Two thin bearings, 30 x 42 x 7 mm, sit one above the other in a 42.03 mm bore and guide a camera's vertical spindle. Their facing sides must stay 16 mm apart. The part between them passes the head's weight from the upper outer ring to the lower one, 103 N at worst on bumps. The inner rings, 34 mm across at the shoulder, turn with the 30 mm spindle and mustn't be touched. It goes in from below by hand between the two bearings. Quantity: 40 yearly.

This is a plain ring turned from 6061 bar. What matters is its length, 16 mm, and that its two ends are parallel, because they set how squarely the bearings sit.

The outside is 41.9 mm, so it slides into the 42.03 mm bore by hand. The inside is 38 mm, which keeps it 2 mm clear of the turning inner rings all round. That leaves a wall of 1.95 mm. After 0.3 mm chamfers on all edges, a band about 1.3 mm wide bears on each outer ring. With some 170 mm² of band, 103 N is under 1 MPa, so strength plays no part in the choice of metal. Aluminium turns quickly and needs no coating here.

The model, in FreeCAD:

```python
"""Bearing spacer."""

import FreeCAD as App
import Part
from FreeCAD import Vector

HEAD_BEARING = (30, 42, 7)
PAN_BEARING_Z = (379, 402)


def steps(rows, inside=False):
    """A turned contour as (radius, z), rising in z, from rows of (diameter, from, to, chamfer at the start, chamfer at the end)."""
    way, points = -1 if inside else 1, []
    for d, z0, z1, c0, c1 in rows:
        points += [(d / 2 - way * c0, z0)] * (c0 > 0) + [(d / 2, z0 + c0), (d / 2, z1 - c1)] + [(d / 2 - way * c1, z1)] * (c1 > 0)
    return points


def half_section(outside, bore):
    """What is revolved about z for a turned piece."""
    outer = steps(outside)
    inner = steps(bore, True)
    points = [Vector(r, 0, z) for r, z in outer + inner[::-1]]
    return Part.Face(Part.makePolygon(points + points[:1]))


SPACER_L = PAN_BEARING_Z[1] - PAN_BEARING_Z[0] - HEAD_BEARING[2]
SPACER_OUTSIDE, SPACER_BORE = [(HEAD_BEARING[1] - 0.1, 0, SPACER_L, 0.3, 0.3)], [(38, 0, SPACER_L, 0.3, 0.3)]

spacer = half_section(SPACER_OUTSIDE, SPACER_BORE).revolve(Vector(0, 0, 0), Vector(0, 0, 1), 360)

result = spacer
Part.show(result)
```
